A quadcopter's battery is strapped down on its flat roof plate. This part lies between them and keeps the pack from sliding in hard turns and crashes.

Positions are from the craft's centre, x toward the tail.

- Roof half-width: 13.3 mm at x = -19, 9.5 at x = -7, at least 8.0 from x = 4 to 18, then widening to 11 at x = 37.
- Tail edge at x = 37.6 within 3.8 mm of the centreline, sloping back to x = 41.5 at y = 7.2.
- Screw heads 4 mm across and 1.6 mm high stand on the roof at (-25, ±9), (-19.1, ±10), (0.9, ±10) and (39.2, ±9). They mustn't touch the pack, and they must bear on the plate itself.
- The pack weighs 45 g and presses with 3 N at full thrust, plus the strap.
- It must stay on the roof when the pack is off.
- 10,000 a year, as light as practical.

Grip under a light pack calls for rubber with a rough top. The screw heads set the height: a 1.5 mm sheet with 0.3 mm studs stands 1.8 mm high, 0.2 mm above the heads, so the soft wrapping of the pack lies clear of the steel.

I mould it in a shut two-part mould. The studs are in the upper half, and the underside comes out flat for adhesive. The studs are small cones, 1 mm at the foot and 0.7 mm at the top, so they leave the mould easily. They stand only where there is whole rubber under them, away from edges and holes.

The outline keeps inside the roof's edge and goes round six of the eight heads. The two at x = -19.1 lie inside it, so they get 4.3 mm holes and still clamp on the plate. The pad is about 62 mm long, and 1.8 mm slots along it save some weight.

CAD program (build123d, mm):

```python
"""Battery pad."""

import functools
import math
from build123d import *

SIDES = (-1, 1)
REAR_POST_X = 39.2
SLOT_W, SLOT_Y = 1.8, 4.5
TOP_SLOTS = [(-21.5, 4.6, 0), (11, 35.4, 0), *[(a, b, s * SLOT_Y) for a, b in ((-18.4, 1.2), (15, 35.4)) for s in SIDES]]
PAD_T, PAD_HOLE, STUD_H, STUD_W, STUD_PITCH = 1.5, 4.3, 0.3, 1.0, 2.1  # the studs stand above the screw heads
VTX_X = -9.1
VTX_PATTERN = 20
VTX_HOLES = [(VTX_X + a * VTX_PATTERN / 2, b * VTX_PATTERN / 2) for a in SIDES for b in SIDES]
BASE = (Align.CENTER, Align.CENTER, Align.MIN)


def polar(r, angle, across=0):
    """The point r along a direction and `across` to its left."""
    c, s = math.cos(math.radians(angle)), math.sin(math.radians(angle))
    return r * c - across * s, r * s + across * c


def outline(corners):
    """A face through corners (x, y, radius), each rounded to its radius."""
    with BuildSketch() as sketch:
        with BuildLine():
            Polyline(*[c[:2] for c in corners], close=True)
        make_face()
        for x, y, radius in corners:
            if radius:
                fillet(sketch.vertices().sort_by_distance((x, y, 0))[0], radius)
    face = sketch.face()
    return face if face.normal_at().Z > 0 else -face


def symmetric(half):
    """A face from the corners on its +y side."""
    return outline(half + [(x, -y, r) for x, y, r in reversed(half) if y])


def slots(rows, width):
    """Slots along x from rows of (start, end, y)."""
    return [Pos((a + b) / 2, y) * SlotOverall(b - a, width, mode=Mode.PRIVATE) for a, b, y in rows]


@functools.cache
def make_battery_pad():
    """Studded rubber that keeps the pack from sliding. Two screw heads are sunk in it and bear on the plate."""
    front_x = VTX_HOLES[0][0]
    with BuildPart() as part:
        with BuildSketch() as sheet:
            add(symmetric([(-25, 0, 2), (-21, 4.4, 2), (-21, 7.4, 1.5), (-22.6, 9.6, 2), (front_x - 1.6, 13.6, 2.5), (-7, 8.9, 12), (0, 7.4, 20), (18, 7.4, 60),
                           (REAR_POST_X - 2.3, 10.6, 0.8), (REAR_POST_X - 2.3, 7.4, 1), (REAR_POST_X - 0.8, 5.6, 0.8), (REAR_POST_X - 1.9, 3.6, 1)]))
            add(slots(TOP_SLOTS, SLOT_W), mode=Mode.SUBTRACT)
            with Locations(*VTX_HOLES[:2]):
                Circle(PAD_HOLE / 2, mode=Mode.SUBTRACT)
        face = sheet.face()
        extrude(amount=PAD_T)
        step, rim = STUD_PITCH / 2, STUD_W * 0.55
        rows = [s * y for s in SIDES for y in (1.6, 2.9, *[6.1 + k * step for k in range(7)])]
        grid = [(i * step, y) for j, y in enumerate(rows) for i in range(-23, 37) if (i + j % 9) % 2 == 0]
        grid += [(i * step, y) for y, odd in ((0, 1), (-SLOT_Y, 0), (SLOT_Y, 0)) for i in range(-23, 37) if i % 2 == odd]
        spots = [p for p in grid if all(face.is_inside(Vector(p) + Vector(polar(rim, a))) for a in range(0, 360, 45))
                 and all(math.dist(p, h) > PAD_HOLE / 2 + rim for h in VTX_HOLES[:2])]
        with Locations(*[(*p, PAD_T) for p in spots]):
            Cone(STUD_W / 2, STUD_W / 2 - STUD_H / 2, STUD_H, align=BASE)
    return part.part


result = make_battery_pad()
```
